Behind a servomotor's stator, one part must close the 90 mm square housing, hold the shaft's rear bearing (204 N radial, 125 N rearward) and house the resolver. Ahead of its seat on the housing lie a 78 mm bore with O-ring joint, the bearing, 35 x 11 mm, from 32 to 21 mm, and the resolver's rim, 37 x 4 mm, from 18 to 14 mm; an 80 mm cover with a 60 mm spigot and four M3 screws on a 70 mm circle seats 4.5 mm behind. It also meets four M4 housing screws on a 94 mm circle from 32°, a 3 mm dowel at 148°, three M3 x 20 screws on a 46 mm circle from 30° for the bearing's retainer, three M3 resolver clamps on 43.4 mm from 90°, and an M4 earth lug; lug and resolver plug arrive on leads from above, and the stator's 65.2 mm bore surrounds the bearing.

Bearing and resolver must share one axis, and both sit in a deep, hollow form. A gravity die casting in A356 gives the form with 3° of draft; turning then gives the seats.

The hub is 54 mm across, so it enters the stator's bore and still has metal for the screws on the 46 mm circle. The bearing stops against a 3 mm lip with a 30 mm hole, and the resolver's 37.04 mm seat lies on the lip's other side. Behind it a 60 mm cup leaves room for leads and clamps.

Two gates, 12 mm wide, open the web and cup wall at 60° and 120°. Lug and plug pass through them whole, so the shield comes off without cutting a lead. They end 2 mm short of the spigot, which stays a full ring for its O-ring.

A 0.5 mm hollow under each clamp makes it bridge from shield to resolver rim. Two notches let a lever under the cover.

The part in CadQuery (millimetres):

```python
"""Rear shield.

Its z points rearward from the seat on the housing, its y points up, and angles run from x toward y.
A station (..._S) is a distance behind the motor's front flange face, which lies 158 ahead of that seat.
"""

import math
import cadquery as cq

FRAME = 90
BODY_L = 165.5
REAR_T, REAR_CORNER_D = 7.5, 110
REAR_S = BODY_L - REAR_T
EDGE = 0.3  # broken edges
LEAD = 0.5  # lead-in chamfers
SPIGOT_PLAY = 0.08  # H8/f7
PITCH = {2: 0.4, 2.5: 0.45, 3: 0.5, 4: 0.7, 6: 1}
CLEAR = {2: 2.2, 2.5: 2.7, 3: 3.4, 4: 4.5}
DRILL_POINT = 140
TIE_M = 4
TIE_PCD = 94
TIE_ANGLE = 32
TIE_SINK_D = 8
TIE_SINK = 4.2
DOWEL_ANGLE = 180 - TIE_ANGLE
DOWEL_CLEAR = 3.2
DOWEL_CLEAR_L = 3.5
REAR_BORE = 78
MOUTH_L, MOUTH_RISE = 1.2, 0.5  # lead-in for the O-rings
GLAND_W = 2
GLAND_DEPTH = 1.2
REAR_BEARING = (15, 35, 11, 21.4)
REAR_BEARING_S = 126
SEAT_FIT = 0.01  # k5 on the shaft, H6 in the shields
RESOLVER_S = 140
RESOLVER_D = 37
RESOLVER_RIM = 4
RESOLVER_SEAT_D = RESOLVER_D + 0.04
CLEAT_PCD = 43.4
CLEAT_ANGLE = 90
HOLLOW_R, HOLLOW_W, HOLLOW_L, HOLLOW_DEPTH = CLEAT_PCD / 2 - 1, 8, 4, 0.5  # in the shield under each cleat
SMALL_M = 3
CLEAT_THREAD = 7
DRAFT = 3
CAST_FILLET = 1.5
REAR_SPIGOT_L, REAR_HUB_D, WEB_S, CUP_D, CUP_BORE = 6.5, 54, 138, 67, 60
FLOOR_S = RESOLVER_S + RESOLVER_RIM
REAR_LIP_D = 30
GATE_W, GATE_R, GATE_END_S, GATE_ANGLES = 12, 28, 149.5, (60, 120)  # open ways into the cup, which pass the earth lug and the resolver's plug
EARTH_M = 4
EARTH_R = 23.5
EARTH_THREAD = 8.5
PRY_D, PRY_R, PRY_ANGLE, PRY_DEPTH = 8, 43, 60, 4  # two notches to lever the cover out
PLATE_GAP = 0.3
PLATE_PCD = 46
PLATE_ANGLE = 30
PLATE_RIM = 1.5
PLATE_SINK_D, PLATE_SINK = 6, 2.5
COVER_D = 80
COVER_T = 3
COVER_PCD = 70
COVER_THREAD = 6
COVER_PLAY = 0.4


def slope(angle):
    return math.tan(math.radians(angle))


def polar(r, angle, z=0.0):
    return cq.Vector(r * math.cos(math.radians(angle)), r * math.sin(math.radians(angle)), z)


def turned(points, rounds=()):
    """A section revolved about z, from (diameter, z) corners; rounds: (index of a corner, radius)."""
    corners = [(d / 2, z) for d, z in points]
    section = cq.Sketch().polygon([*corners, corners[0]])
    for index, radius in rounds:
        section = section.vertices(cq.selectors.NearestToPointSelector((*corners[index], 0))).fillet(radius).reset()
    return cq.Workplane("XZ").placeSketch(section).revolve(360, (0, 0, 0), (0, 1, 0))


def frame_plate(corner_d, thickness):
    """The square frame with its corners cut to a circle."""
    disc = cq.Workplane().circle(corner_d / 2).extrude(thickness)
    return cq.Workplane().rect(FRAME, FRAME).extrude(thickness).intersect(disc)


def drill_depth(m, thread):
    return thread + 3 * PITCH[m]


def tapped_hole(m, thread):
    """A blind tapped hole that runs from z = 0 to -z."""
    core, depth = m - PITCH[m], drill_depth(m, thread)
    return turned([(0, 0), (m, 0), (m, -thread), (core, -thread), (core, -depth), (0, -depth - core / 2 / slope(DRILL_POINT / 2))])


def drilled_hole(d, depth):
    """A blind hole that runs from z = 0 to -z, and ends in the drill's point."""
    return turned([(0, 0), (d, 0), (d, -depth), (0, -depth - d / 2 / slope(DRILL_POINT / 2))])


def gland(d, z):
    """Corners of an O-ring's groove round a spigot that fits the bore d, toward +z."""
    spigot, root = d - SPIGOT_PLAY, d - 2 * GLAND_DEPTH
    return [(spigot, z - GLAND_W / 2), (root, z - GLAND_W / 2), (root, z + GLAND_W / 2), (spigot, z + GLAND_W / 2)]


REAR_SEAT_D, REAR_SPIGOT_D = REAR_BEARING[1] + SEAT_FIT, REAR_BORE - SPIGOT_PLAY
HUB_Z, WEB_Z, FLOOR_Z = REAR_BEARING_S + PLATE_RIM + PLATE_GAP - REAR_S, WEB_S - REAR_S, FLOOR_S - REAR_S
REAR_GLAND_Z = -REAR_SPIGOT_L / 2
REAR_SPIGOT = [(REAR_SPIGOT_D - 2 * LEAD, -REAR_SPIGOT_L), (REAR_SPIGOT_D, LEAD - REAR_SPIGOT_L), *gland(REAR_BORE, REAR_GLAND_Z), (REAR_SPIGOT_D, 0)]
REAR_SEAT = [
    (REAR_SEAT_D + 2 * LEAD, HUB_Z), (REAR_SEAT_D, HUB_Z + LEAD),
    (REAR_SEAT_D, REAR_BEARING_S + REAR_BEARING[2] - REAR_S), (REAR_LIP_D, REAR_BEARING_S + REAR_BEARING[2] - REAR_S)]
REAR_CUP = [
    (COVER_D + COVER_PLAY, REAR_T), (COVER_D + COVER_PLAY, REAR_T - COVER_T), (CUP_BORE + 2 * MOUTH_RISE, REAR_T - COVER_T),
    (CUP_BORE, REAR_T - COVER_T - MOUTH_L), (CUP_BORE, FLOOR_Z), (RESOLVER_SEAT_D + 2 * EDGE, FLOOR_Z),
    (RESOLVER_SEAT_D, FLOOR_Z - EDGE), (RESOLVER_SEAT_D, RESOLVER_S - REAR_S), (REAR_LIP_D, RESOLVER_S - REAR_S)]


def rear_body():
    """The outside of hub and cup, as cast."""
    lean = 2 * slope(DRAFT)
    return turned([
        (0, HUB_Z), (REAR_HUB_D, HUB_Z), (REAR_HUB_D + lean * (WEB_Z - HUB_Z), WEB_Z), (CUP_D, WEB_Z),
        (CUP_D - lean * (WEB_Z + REAR_SPIGOT_L), -REAR_SPIGOT_L), (REAR_BORE - 4, -REAR_SPIGOT_L), (REAR_BORE - 4, 0), (0, 0)],
        [(k, CAST_FILLET) for k in (2, 3, 4)])


cover_hole = tapped_hole(SMALL_M, COVER_THREAD).val()
cleat_hole = tapped_hole(SMALL_M, CLEAT_THREAD).val()
earth_hole = tapped_hole(EARTH_M, EARTH_THREAD).val()
dowel_hole = drilled_hole(DOWEL_CLEAR, DOWEL_CLEAR_L).rotate((0, 0, 0), (1, 0, 0), 180).translate(polar(TIE_PCD / 2, DOWEL_ANGLE))

shield = (
    frame_plate(REAR_CORNER_D, REAR_T)
    .faces(">Z").edges().chamfer(EDGE)
    .union(turned([(0, -REAR_SPIGOT_L), *REAR_SPIGOT, (0, 0)]))
    .union(rear_body())
    .cut(turned([(0, HUB_Z), *REAR_SEAT, *REAR_CUP[::-1], (0, REAR_T)]))
)
shield = (
    shield.copyWorkplane(cq.Workplane(origin=(0, 0, REAR_T)))
    .polarArray(TIE_PCD / 2, TIE_ANGLE, 360, 4).cboreHole(CLEAR[TIE_M], TIE_SINK_D, TIE_SINK)
    .polarArray(PRY_R, PRY_ANGLE, 360, 2).hole(PRY_D, PRY_DEPTH)
)
shield = (
    shield.copyWorkplane(cq.Workplane(origin=(0, 0, REAR_T - COVER_T)))
    .polarArray(COVER_PCD / 2, 45, 360, 4).cutEach(lambda loc: cover_hole.moved(loc), True)
)
shield = (
    shield.copyWorkplane(cq.Workplane(origin=(0, 0, FLOOR_Z)))
    .polarArray(PLATE_PCD / 2, PLATE_ANGLE, 360, 3).cboreHole(CLEAR[SMALL_M], PLATE_SINK_D, PLATE_SINK)
    .polarArray(CLEAT_PCD / 2, CLEAT_ANGLE, 360, 3).cutEach(lambda loc: cleat_hole.moved(loc), True)
    .pushPoints([(EARTH_R, 0)]).cutEach(lambda loc: earth_hole.moved(loc), True)
    .polarArray(HOLLOW_R, CLEAT_ANGLE, 360, 3).slot2D(HOLLOW_L + HOLLOW_W, HOLLOW_W, 90).cutBlind(-HOLLOW_DEPTH)
)
shield = shield.cut(dowel_hole)
shield = (
    shield.copyWorkplane(cq.Workplane(origin=(0, 0, HUB_Z)))
    .polarArray(GATE_R + GATE_W / 2, GATE_ANGLES[0], GATE_ANGLES[1] - GATE_ANGLES[0], 2)
    .slot2D(2 * GATE_W, GATE_W)
    .cutBlind(GATE_END_S - REAR_S - HUB_Z)
)

result = shield
```
